A floor mop needs an absorbent pad that is wrung by folding it in half. Two rigid plates are glued to its top, each 46.8 mm wide and reaching from 28.5 to 131 mm either side of the middle. They turn down about two axes 31 mm apart and 8 mm above the pad's top, until they stand nearly upright with the pad's halves pressed between them. The space for each half is then about 8 mm near the fold and 11 mm at the tips. The pad must clean a strip at least 250 mm wide, reach past carriers that end 139 mm from the middle, and dip into a bucket of 320 x 220 mm. 200,000 a year, besides refills.

The pad has to soak up water, fold sharply when wet and spring back, which open-pored PVA foam does; it is stiff only when dry. I make it 280 mm long, so it stands 1 mm past the carriers at each end and still goes into the bucket.

It is 35 mm high. In the folded head each half is squeezed to about 9.5 mm on average, so nearly three quarters of its volume is pressed out. The flat top is 51 mm wide and covers the plates, and the sides swell to about 60 mm, so that foam meets the skirting and not plastic.

The sole has rounded ridges 8 mm wide and 1.5 mm high, with grooves between them for grit. All ridges run lengthwise. The section is therefore the same throughout, and pads are simply sawn from a long cast bar.

CAD program (CadQuery, mm):

```python
"""Sponge."""

import cadquery as cq

SPONGE_L, SPONGE_H = 280, 35
SPONGE_SIDE = [(25.5, SPONGE_H), (28, 16), (26.5, 7.5), (20, 1.5)]  # its ridges lie between these grooves

side = SPONGE_SIDE + [(y, SPONGE_SIDE[-1][1]) for y in (12, 4)]  # sole ridges
grooves = side + [(-y, z) for y, z in reversed(side)]
bulges = [3.4, 1.8, 1.8, 1.5, 1.5]

profile = cq.Workplane("YZ").moveTo(*grooves[0])
for groove, bulge in zip(grooves[1:], bulges + [1.5] + bulges[::-1]):
    profile = profile.sagittaArc(groove, bulge)
sponge = profile.close().extrude(SPONGE_L / 2, both=True)

result = sponge
```
